- 20 a year, for a desktop robot arm: the post that carries the near end of the shoulder axle.
- Datum: shoulder axis (x, z = 0) and the post's inner face, with depth d counted outward.
- Bearing 8 × 16 × 5, put in from the inner face and flush with it. A Ø8 axle turns in it and runs out to d = 14.5, where it ends in a Ø10 washer.
- Turntable: top at z = −32, with a pocket 30.2 × 7.2 mm, 3 deep, from x = −4.1 and d = −0.1; M3 screws come up at x = 1.5 and 20.5.
- Outer cover, from d = 7: a round recess Ø28.2 × 7.2 about the axis, and M3 threads at (13, −24) and (24, −24).
- Home switch on the inner face: two M1.6 screws at z = −13.7, x = 20.6 and 27.1.
- The folded forearm passes 60 mm from the axis.
- The bearing carries about 20 N if the shoulder motor stalls; pupils will knock the post.

With 20 N on the bearing, strength hardly matters; a firm foot and a true bearing seat do. The post is a 7 mm PETG plate, printed with its inner face on the bed so that the load runs along the layers.

It is round about the axle, with a 22.5 mm radius, and widens behind down to a foot 30 mm long. The foot fills the turntable's pocket, and two brass inserts in its end take the screws from below.

The bearing's 16.1 mm pocket is drawn 0.1 mm over size, because holes print that much small. Behind it a cone opens to Ø14, so the shoulder touches only the outer ring. A Ø28 boss, 7 mm high, fits the cover's recess and centres it. The 9 mm bore clears the turning axle, and the boss ends 0.5 mm short of the washer.

The switch gets two M1.6 inserts in the inner face.

The part in build123d (millimetres):

```python
"""Near upright. The origin lies on the shoulder axis, 20 mm inward of the post's inner face, and y runs inward: d = -20 - y."""

import math
from build123d import *

SHOULDER_Z = 120
FIT = 0.1  # the bearing's pocket, on the diameter: holes print that much small
LEAD = 0.4  # lead-in chamfers
M3_CLEAR = 3.4
INSERT_D = 4
INSERT_HOLE = 5.5
SWITCH_INSERT_HOLE = (2.6, 3.5)
B6806 = (30, 42, 7)
B6804 = (20, 32, 7)
B6802 = (15, 24, 5)
B688 = (8, 16, 5)
LIP = {B6806: 39.4, B6804: 29.5, B6802: 21.8, B688: 14}  # shoulder bores that touch the outer ring only
TABLE_TOP = 88
FOOT = TABLE_TOP - SHOULDER_Z
UPRIGHT_IN = 20
NEAR_OUT = -27
FAR_OUT = 28
TENON = 3
NEAR_R, NEAR_FOOT, NEAR_BACK, NEAR_TENON_SCREWS = 22.5, (-4, 26), 30.5, (1.5, 20.5)
NEAR_BOSS_D = 28
NEAR_BOSS_Y = -34
NEAR_COVER_SCREWS = [(24, -24), (13, -24)]
FAR_FOOT = (-8, 48)
FAR_TENON_SCREWS = (-2, 20, 42)
CAM_D = 5
SHOULDER_CAM_R, SHOULDER_CAM_AT = 20, -15  # with the arm on its stop; below level, so that both screws of the switch lie clear of the arm
SWITCH_PITCH = 6.5
SWITCH_PRESSED, SWITCH_TOUCH = 6.05, 4.5  # where a cam holds the lever with the joint on its lug: it switches at 6.3 and bottoms at 5.8
LOW, HIGH = (Align.CENTER, Align.CENTER, Align.MIN), (Align.CENTER, Align.CENTER, Align.MAX)
NEAR, FAR = -1, 1


def polar(r, angle):
    return r * math.cos(math.radians(angle)), r * math.sin(math.radians(angle))


def side(y):
    """The sketch plane across the joint axes at y; it faces the near side."""
    return Plane.XZ.offset(-y)


def facing(way, y, spots=((0, 0),)):
    """Places at y whose z points to the near or the far side."""
    return [Plane((x, y, z), (1, 0, 0), (0, way, 0)).location for x, z in spots]


def boss(places, d, height):
    with Locations(*places):
        Cylinder(d / 2, height, align=LOW)


def bore(places, d, depth, lead=0):
    """Holes that go in against each place's z, with a lead-in."""
    with Locations(*places):
        Cylinder(d / 2, depth, align=HIGH, mode=Mode.SUBTRACT)
        if lead:
            Cone(d / 2, d / 2 + lead, lead, align=HIGH, mode=Mode.SUBTRACT)


def tangent(r, point, way):
    """Where a line from the point touches the circle of radius r: above for 1, below for -1."""
    return polar(r, math.degrees(math.atan2(point[1], point[0]) + way * math.acos(r / math.hypot(*point))))


def corners(sketch, *points):
    """The sketch's vertices at those points."""
    return [sketch.vertices().sort_by_distance((*p, 0))[0] for p in points]


SHOULDER_CAM = polar(SHOULDER_CAM_R, SHOULDER_CAM_AT)
SHOULDER_SWITCH = Plane((SHOULDER_CAM[0] + SWITCH_TOUCH, -UPRIGHT_IN, SHOULDER_CAM[1] - CAM_D / 2 - SWITCH_PRESSED), (-1, 0, 0), (0, 1, 0)).location


def switch_holes(seat, z=0):
    return [seat * Pos(a * SWITCH_PITCH / 2, 0, z) for a in (-1, 1)]


def tenons():
    """Each upright's foot, the middle of its thickness, and its screws."""
    return (NEAR_FOOT, (NEAR_OUT - UPRIGHT_IN) / 2, NEAR_TENON_SCREWS), (FAR_FOOT, (FAR_OUT + UPRIGHT_IN) / 2, FAR_TENON_SCREWS)


def near_outline(r):
    knee = (NEAR_BACK, 4.5)
    with BuildSketch() as outline:
        Circle(r)
        Polygon((NEAR_FOOT[0], 0), (NEAR_FOOT[0], FOOT), (NEAR_FOOT[1], FOOT), (NEAR_BACK, FOOT + 8), knee, tangent(r, knee, 1), align=None)
        fillet(corners(outline, knee), 10)
    return outline.sketch


def tenon_holes(which):
    return [Pos(x, tenons()[which][1], FOOT - TENON) * Rot(180, 0, 0) for x in tenons()[which][2]]


thick = -UPRIGHT_IN - NEAR_OUT
with BuildPart() as upright:
    with BuildSketch(side(-UPRIGHT_IN)):
        add(near_outline(NEAR_R))
        with Locations((sum(NEAR_FOOT) / 2, FOOT - TENON / 2)):
            Rectangle(NEAR_FOOT[1] - NEAR_FOOT[0], TENON)
    extrude(amount=thick)
    chamfer(upright.edges().group_by(Axis.Z)[0], LEAD)
    with BuildSketch(Plane.XY.rotated((0, -65, 0))):  # groove between the two rims
        with Locations((NEAR_R, -UPRIGHT_IN - thick / 2)):
            Rectangle(2, 2, rotation=45)
    revolve(axis=Axis((0, 0, 0), (0, -1, 0)), revolution_arc=185, mode=Mode.SUBTRACT)
    boss(facing(NEAR, NEAR_OUT), NEAR_BOSS_D, NEAR_OUT - NEAR_BOSS_Y)
    chamfer(upright.edges().group_by(Axis.Y)[0], LEAD)
    bore(facing(NEAR, NEAR_BOSS_Y), B688[0] + 1, -UPRIGHT_IN - NEAR_BOSS_Y)
    bore(facing(FAR, -UPRIGHT_IN), B688[1] + FIT, B688[2], LEAD)
    with Locations(*facing(FAR, -UPRIGHT_IN - B688[2])):
        Cone(B688[0] / 2, LIP[B688] / 2, (LIP[B688] - B688[0]) / 2, align=HIGH, mode=Mode.SUBTRACT)
    bore(facing(FAR, -UPRIGHT_IN, NEAR_COVER_SCREWS), M3_CLEAR, thick)
    bore(tenon_holes(0), INSERT_D, INSERT_HOLE)
    bore(switch_holes(SHOULDER_SWITCH), *SWITCH_INSERT_HOLE)

result = upright.part
```
